Twenty-four fingers, face to face in twelve pairs, carry 630 A from a fixed contact to a breaker's arm. Depths count from the mouth, radii from the axis.

- Fixed contact: 35 mm cylinder, entering to depth 33.5 mm, up to 0.5 mm off centre. Touch it at depth 8.5 mm; free bore there 33.7 mm.
- Arm: 28 mm neck from depth 46 to just past 54 mm, 34 mm bead in front, 35 mm shoulder behind. Free bore 25.7 mm. Snap over the bead and hold.
- Two 2 mm rings, front faces at 17.5 and 55.5 mm, bore 41 mm. Their 6.3 mm notches each take a pair and stop it at radius 25 mm. The front ring locates it lengthwise.
- Four 6 mm garter springs, centred on radius 34 mm at depths 6, 14, 43 and 51 mm, each pressing 10 to 11 N inward in service.
- At most 1.5 A/mm² away from the contact points; peak 2.6 kA.
- 1,440,000 a year.

Two fingers share a 6.3 mm notch, so each is 3 mm thick. At 1.44 million a year that means a flat blank: half-hard copper ETP, tumbled, polished and silver plated.

The front nose has a 4.5 mm radius, so it still touches on its curve as the finger rocks, and a 45 degree ramp guides the contact in. The heel is 8 mm wide to fit the neck. Its front is square, to hold behind the bead; its rear slopes at 40 degrees and opens to 34.1 mm, just wider than the bead.

A 2.6 mm slot straddles the front ring with 0.3 mm of play each way. It is 4 mm deep, so the finger can lift and stay located. A step at the tail rests on the rear ring. Four round seats of 6.2 mm hold the springs.

Away from the tips of the noses, the narrowest copper, between slot and second seat, is 6.8 mm: 20.4 mm², or 1.3 A/mm² at 26 A.

CAD program (CadQuery, mm):

```python
"""Finger. x is the radius, y the depth."""

from math import pi, radians, sqrt, tan
import cadquery as cq

LENGTH, OUTSIDE_D = 59, 74
FRONT_BORE = 33.7       # tulip 35: 34 +0/-0.6 when free
REAR_BORE = 25.7        # 26 +0/-0.6 when free, for the arm's 28 mm neck
RING_T = 2
FRONT_RING_Y = 17.5
ROOT_R = 25
COIL_D = 6
GARTER_R = (OUTSIDE_D - COIL_D) / 2
SPRING_Y = (6, 14, 43, 51)
FINGER_T, BACK_R, WEB_R = 3, 33.5, 21
NOSE_Y, NOSE_FILLET, RAMP_FILLET = 8.5, 4.5, 4
HEEL_FROM, HEEL_TO, HEEL_FILLET = 46, 54, 2     # the rear nose, which sits in the arm's neck
LEAD_IN = 40                        # the heel's ramp, which opens wider than the bead
SLOT_W = 2.6                        # straddles the front ring and holds the finger lengthwise
WEB_FILLET, CORNER_FILLET, LIP_FILLET, SLOT_FILLET = 2, 0.8, 0.5, 0.3
SEAT_D = 6.2
PRESS = 0.2
SEAT_R = GARTER_R + (SEAT_D - COIL_D) / 2 + PRESS


def corners(body, *points):
    """The upright edges of a body that lie at these points."""
    edges = body.edges("|Z")
    return body.newObject(
        [edges.edges(cq.selectors.NearestToPointSelector((*point, FINGER_T / 2))).val() for point in points]
    )


tip_r = FRONT_BORE / 2 - NOSE_FILLET * (sqrt(2) - 1)       # where the two 45 degree ramps meet
ramp, nose, throat = (tip_r + NOSE_Y, 0), (tip_r, NOSE_Y), (WEB_R, NOSE_Y + WEB_R - tip_r)
web_end = (WEB_R, HEEL_FROM)
lead = radians(LEAD_IN)
heel_r = REAR_BORE / 2 + HEEL_FILLET * (1 - tan(pi / 4 + lead / 2))       # where the lead-in meets the heel's square face
heel, lead_in = (heel_r, HEEL_FROM), (heel_r + (HEEL_TO - HEEL_FROM) * tan(lead), HEEL_TO)
back_and_step = [(BACK_R, 0), (BACK_R, LENGTH), (ROOT_R, LENGTH), (ROOT_R, HEEL_TO)]

finger = (
    cq.Workplane("XY")
    .polyline([*back_and_step, lead_in, heel, web_end, throat, nose, ramp])
    .close()
    .extrude(FINGER_T)
)
finger = corners(finger, ramp).fillet(RAMP_FILLET)
finger = corners(finger, nose).fillet(NOSE_FILLET)
finger = corners(finger, throat, web_end).fillet(WEB_FILLET)
finger = corners(finger, heel).fillet(HEEL_FILLET)
finger = corners(finger, *back_and_step, lead_in).fillet(CORNER_FILLET)

slot = (
    cq.Workplane("XY")
    .center(WEB_R, FRONT_RING_Y + RING_T / 2)
    .rect(2 * (ROOT_R - WEB_R), SLOT_W)
    .extrude(FINGER_T)
)
seats = (
    cq.Workplane("XY")
    .pushPoints([(SEAT_R, y) for y in SPRING_Y])
    .circle(SEAT_D / 2)
    .extrude(FINGER_T)
)
finger = finger.cut(slot).cut(seats)

mouth, floor = [[(r, FRONT_RING_Y + (RING_T + side * SLOT_W) / 2) for side in (-1, 1)] for r in (WEB_R, ROOT_R)]
lips = [(BACK_R, y + side * SEAT_D / 2) for y in SPRING_Y for side in (-1, 1)]
finger = corners(finger, *mouth, *lips).fillet(LIP_FILLET)
finger = corners(finger, *floor).fillet(SLOT_FILLET)

result = finger
```
